Inside a saw's column, this gear drives the head down by a rack of module 3, 20° and 25 mm face, whose pitch line lies 87 mm in front of the feed shaft's axis; the stroke is 131 mm, or 145 mm with a small blade. The 30 mm shaft has an 8 mm cross hole 25 mm to one side of the rack's middle, and the bosses that carry the shaft stand 37.7 mm from that middle on the same side and 12.7 mm on the other. Before the shaft is pushed in, the gear is lowered from above through a space only 155 mm from front to back, then moved forward to the rack. A hand lever loads it with up to 190 N at 510 mm from the axis, slowly and with a little oil, and 150 are needed a year.

A pitch radius of 87 mm at module 3 means 58 teeth and 180 mm over the tips, too much for a 155 mm opening. But the longest stroke turns the gear by only 145 / 87 rad, or 95°. So it is hobbed all round and its idle side is then milled flat, 62 mm from the axis. That makes it 152 mm from front to back, and the teeth still run on some 38° past the last one in use.

The hand's 190 N at 510 mm puts 1,100 N on the teeth. On a 25 mm face that bends them with about 1,100 / (25 × 3 × 0.42) = 35 MPa, so C45 needs no hardening.

A hub 55 mm across stands out 25 mm on one side and takes the cross pin clear of the teeth. Teeth and hub together are 50 mm long and fill the 50.4 mm between the bosses, which keeps the gear opposite the rack.

CAD program (FreeCAD, mm):

```python
"""Pinion."""

import math
import FreeCAD as App
import Part
from FreeCAD import Vector

DRIVE_Y = -118  # the rack's middle, measured from the blade's middle plane
FEED_D = 30
FEED_MODULE, FEED_TEETH, FEED_FACE = 3, 58, 25
PINION_FLAT = 62  # its idle side is cut away, so that it drops into the column
FEED_R = FEED_MODULE * FEED_TEETH / 2
FEED_PIN_Y = -93
PINION_HUB_D = 55
PY = Vector(0, 1, 0)
NZ = Vector(0, 0, -1)
BACKLASH = 0.15


def polar(r, angle):
    return Vector(r * math.cos(math.radians(angle)), r * math.sin(math.radians(angle)), 0)


def block(x, y, z):
    """A box between pairs of coordinates."""
    return Part.makeBox(x[1] - x[0], y[1] - y[0], z[1] - z[0], Vector(x[0], y[0], z[0]))


def involute_teeth(module, teeth, backlash, angle=20):
    """The face of a gear with a tooth on +x."""
    r, base = module * teeth / 2, module * teeth / 2 * math.cos(math.radians(angle))
    roll = lambda at: math.degrees(math.sqrt(max(at / base, 1) ** 2 - 1) - math.acos(min(base / at, 1)))
    half = lambda at: 90 / teeth - math.degrees(backlash / 2 / r) + roll(r) - roll(at)
    radii, edges = (r - 1.15 * module, r, r + module), []
    for k in range(teeth):
        a, b = 360 * k / teeth, 360 * (k + 1) / teeth
        rise, fall = [polar(q, a - half(q)) for q in radii], [polar(q, a + half(q)) for q in radii[::-1]]
        arcs = (
            rise,
            (rise[2], polar(radii[2], a), fall[0]),
            fall,
            (fall[2], polar(r - 1.25 * module, (a + b) / 2), polar(radii[0], b - half(radii[0]))),
        )
        edges += [Part.Arc(*arc).toShape() for arc in arcs]
    return Part.Face(Part.Wire(edges))


teeth = involute_teeth(FEED_MODULE, FEED_TEETH, BACKLASH)
teeth.translate(Vector(0, 0, -FEED_FACE / 2))
pinion = teeth.extrude(Vector(0, 0, FEED_FACE))
hub = Part.makeCylinder(PINION_HUB_D / 2, 1.5 * FEED_FACE, Vector(0, 0, 0), NZ)
pinion = pinion.fuse(hub).removeSplitter()

bore = Part.makeCylinder(FEED_D / 2, 4 * FEED_FACE, Vector(0, 0, 2 * FEED_FACE), NZ)
pinion = pinion.cut(bore)
flat = block((PINION_FLAT, 2 * FEED_R), (-FEED_R, FEED_R), (-FEED_FACE, FEED_FACE))
pinion = pinion.cut(flat)
pin_hole = Part.makeCylinder(4, 2 * PINION_HUB_D, Vector(0, -PINION_HUB_D, DRIVE_Y - FEED_PIN_Y), PY)
pinion = pinion.cut(pin_hole)

result = pinion.removeSplitter()
Part.show(result)
```
